- Rear wall of a low control cabinet; carries its fan.
- Datum: middle of the lower edge, seen from inside, x to the right.
- Opening: 420 mm wide at the foot, upright to 76 mm, then leaning in 27° to a lid at 265 mm. The neighbouring walls meet it at 120° and lean in 45° above 160 mm.
- M4 nuts in the neighbours: at x ±195, height 28; and one on each leaning face, 38 mm from the edge where the slopes meet, halfway up it.
- A cable duct, 60 wide and 58 high, enters at x 0.
- Fan: 120 mm square, opening 116 mm and hub 40 mm across, M4 screws 105 mm square, centred 102 mm up the slope, blowing in.
- A 22 mm socket at x −100, height 38; an M5 earth stud at x 80, height 36.
- Fingers must not reach the fan. Dry lab. 50 a year.

The panel is a light cover with straight folds, so 1.5 mm DC01 sheet, laser cut, bent and powder coated, fits 50 a year without tooling.

One 27° fold parts the upright skirt from the slope. The slope widens to about 475 mm at the height where the neighbours start to lean, then narrows toward the lid. It ends 0.5 mm below the lid. Along each slanting edge an ear folds over by 50.5° and lies flat on the neighbour's slope, where one M4 screw holds it. Two more screws hold the skirt. All four holes are 5.5 mm, to take up folding errors.

A notch 62 mm wide and 59 mm high leaves 1 mm round the duct.

The earth stud is pressed into its 5 mm hole before the panel is coated. Its thread and the spot under its lug are masked, so that the lug meets bare steel.

The slope has 210 holes of 4.5 mm in seven rings, which keep fingers out. The inner ring lies before the fan's hub and the outer one outside its opening, so the five between feed it: 150 × 15.9 = 2,390 mm² of open area.

The model, in CadQuery:

```python
"""Fan panel."""

import math
import cadquery as cq

CLEAR = {3: 3.4, 4: 4.5, 5: 5.5, 6: 6.6, 8: 9, 10: 11}
SHEET, BEND_R = 1.5, 1.5
FRONT, SIDE, CORNER, REAR = 324, 351, 362, 338
FACES = {270: FRONT, 330: CORNER, 30: SIDE, 90: REAR, 150: SIDE, 210: CORNER}
WALLS = (270, 30, 150)
SKIRT_H, WALL_H, CABINET_H, SKIRT_LEAN, WALL_LEAN = 76, 160, 265, 27, 45
SKIRT_SCREW, EAR_W, EAR_TIP, EAR_SCREW, EAR_SLIT = (16, 28), 46, 28, 38, (14, 75, 1.5)
LOOSE = {3: 4, 4: 5.5, 5: 7}  # clearance holes where folded pieces meet
FAN_UP = 102
FAN_PITCH = 105
FAN_VENT_D = 4.5
FAN_RINGS = range(16, 65, 8)
STOP_SOCKET_AT = (-100, 38)
BUTTON_HOLE = 22.3
DUCT_W = 60
DUCT_H = 58
EARTH_THREAD = 5
SKIRT_EARTH = (80, 36)


def sin(angle):
    return math.sin(math.radians(angle))


def cos(angle):
    return math.cos(math.radians(angle))


def tan(angle):
    return math.tan(math.radians(angle))


def turned(point, angle):
    return (point[0] * cos(angle) - point[1] * sin(angle), point[0] * sin(angle) + point[1] * cos(angle))


def corners(w, h=None, about=(0, 0)):
    return [(about[0] + x * w / 2, about[1] + y * (h or w) / 2) for x, y in ((1, 1), (-1, 1), (-1, -1), (1, -1))]


def leaf(edge, holes=(), windows=(), folds=()):
    """One flat face of a folded piece, drawn anticlockwise to its sharp corners. A fold is (from, to, angle, leaf); that leaf's origin is the fold's middle, and its y points away."""
    return {"edge": edge, "holes": holes, "windows": windows, "folds": folds}


def flange(half, width, splay=0, **features):
    return leaf([(-half, 0), (half, 0), (half + splay, width), (-half - splay, width)], **features)


def trimmed(edge, point, way):
    """The part of a convex outline that lies behind a line."""
    out, over = [], lambda p: (p[0] - point[0]) * way[0] + (p[1] - point[1]) * way[1]
    for a, b in zip(edge, [*edge[1:], edge[0]]):
        if over(a) <= 0:
            out.append(a)
        if over(a) * over(b) < 0:
            out.append(tuple(p + (q - p) * over(a) / (over(a) - over(b)) for p, q in zip(a, b)))
    return out


def laid_out(face, t, place, set_back=0):
    """The leaves and bends of a folded piece, each with its place in the piece."""
    edge = trimmed(face["edge"], (0, set_back), (0, -1)) if set_back else face["edge"]
    folds, leaves, bends, radius = [], [], [], max(BEND_R, t)
    for start, end, angle, child in face["folds"]:
        turn = math.degrees(math.atan2(start[1] - end[1], start[0] - end[0]))
        fold = cq.Location(((start[0] + end[0]) / 2, (start[1] + end[1]) / 2, 0), (0, 0, 1), turn)
        back = (radius + t) * tan(angle / 2)
        at = fold * cq.Location((0, -back, 0))
        edge = trimmed(edge, at.toTuple()[0][:2], turned((0, 1), turn))
        folds.append((fold, at, back, angle, child))
    for fold, at, back, angle, child in folds:
        more, further = laid_out(child, t, place * fold * cq.Location((0, 0, 0), (1, 0, 0), angle), back)
        local = [(at.inverse * cq.Location((x, y, 0))).toTuple()[0] for x, y in edge]
        own = [p[0] for p in local if abs(p[1]) < 1e-6]
        other = [x for x, y in more[0]["edge"] if abs(y - back) < 1e-6]
        span = (max(min(own), min(other)), min(max(own), max(other)))
        leaves += more
        bends += [*further, {"place": place * at, "span": span, "angle": angle, "radius": radius}]
    return [{**face, "edge": edge, "place": place}, *leaves], bends


def folded(face, t, place):
    leaves, bends = laid_out(face, t, place)
    parts = []
    for one in leaves:
        plane = cq.Plane(one["place"])
        sheet = cq.Workplane(plane).polyline(one["edge"]).close()
        for points, d in one["holes"]:
            sheet = sheet.pushPoints(points).circle(d / 2)
        sheet = sheet.extrude(t)
        for window in one["windows"]:
            sheet = sheet.cut(cq.Workplane(plane).polyline(window).close().extrude(t))
        parts.append(sheet)
    for bend in bends:
        left, right = bend["span"]
        section = cq.Plane(bend["place"] * cq.Location((0, 0, 0), (1, 0, 0), 90))
        axis_y = t + bend["radius"]
        parts.append(
            cq.Workplane(section)
            .polyline([(left, 0), (right, 0), (right, t), (left, t)])
            .close()
            .revolve(bend["angle"], (0, axis_y), (1, axis_y))
        )
    piece = parts[0]
    for part in parts[1:]:
        piece = piece.union(part)
    return piece


def reach(face, z=0):
    """How far a face of the cabinet lies from the middle at a height."""
    knee, lean = (WALL_H, WALL_LEAN) if face % 360 in WALLS else (SKIRT_H, SKIRT_LEAN)
    return FACES[face % 360] - max(z - knee, 0) * tan(lean)


def half_width(face, z=0, own=0, others=0):
    """Half a face's width at a height, with the face itself or its two neighbours moved outward."""
    return ((reach(face - 60, z) + reach(face + 60, z)) / 2 + others - (reach(face, z) + own) / 2) / sin(60)


def face_shift(face):
    return (reach(face - 60) - reach(face + 60)) / 2 / sin(60)


UPRIGHT = cq.Location(cq.Plane.named("XZ"))
EAR_OUT = SHEET / cos(WALL_LEAN)


def skirt_screws(face):
    return [(side * (half_width(face, own=-SHEET) - SKIRT_SCREW[0]), SKIRT_SCREW[1]) for side in (1, -1)]


def skirt_earth(face):
    return (-SKIRT_EARTH[0] if face == 210 else SKIRT_EARTH[0], SKIRT_EARTH[1])


def skirt_sheet(face, holes=(), low_holes=()):
    """A skirt with the notch for its duct, the steep slope, and two ears that lie on the neighbours' slopes."""
    foot = half_width(face)
    knee, top = [(half_width(face, z, others=EAR_OUT), (z - SKIRT_H) / cos(SKIRT_LEAN)) for z in (WALL_H, CABINET_H - 0.5)]
    other = lambda p: (-p[0], p[1])
    angle = math.degrees(math.acos(cos(SKIRT_LEAN) * cos(WALL_LEAN) * cos(60) + sin(SKIRT_LEAN) * sin(WALL_LEAN)))
    root = math.dist(knee, top) / 2 - 3
    ear = flange(root, EAR_W, EAR_TIP - root, holes=[([(0, EAR_SCREW)], LOOSE[4])], windows=[corners(*EAR_SLIT[1:], (0, EAR_SLIT[0]))])
    slope = leaf([(-foot, 0), (foot, 0), knee, top, other(top), other(knee)], holes, folds=[(knee, top, angle, ear), (other(top), other(knee), angle, ear)])
    notch = corners(DUCT_W + 2, 2 * (DUCT_H + 1), (-face_shift(face), 0))
    skirt = leaf(
        [(-foot, 0), (foot, 0), (foot, SKIRT_H), (-foot, SKIRT_H)],
        [(skirt_screws(face), LOOSE[4]), ([skirt_earth(face)], EARTH_THREAD), *low_holes],
        windows=[notch],
        folds=[((foot, SKIRT_H), (-foot, SKIRT_H), SKIRT_LEAN, slope)],
    )
    return skirt, SHEET, UPRIGHT


FAN_SCREWS = corners(FAN_PITCH, about=(0, FAN_UP))


def fan_sheet():
    vent = [turned((r, 0), 360 * k / (3 * r // 4)) for r in FAN_RINGS for k in range(3 * r // 4)]
    return skirt_sheet(
        90,
        [([(x, y + FAN_UP) for x, y in vent], FAN_VENT_D), (FAN_SCREWS, CLEAR[4])],
        [([STOP_SOCKET_AT], BUTTON_HOLE)],
    )


result = folded(*fan_sheet())
```
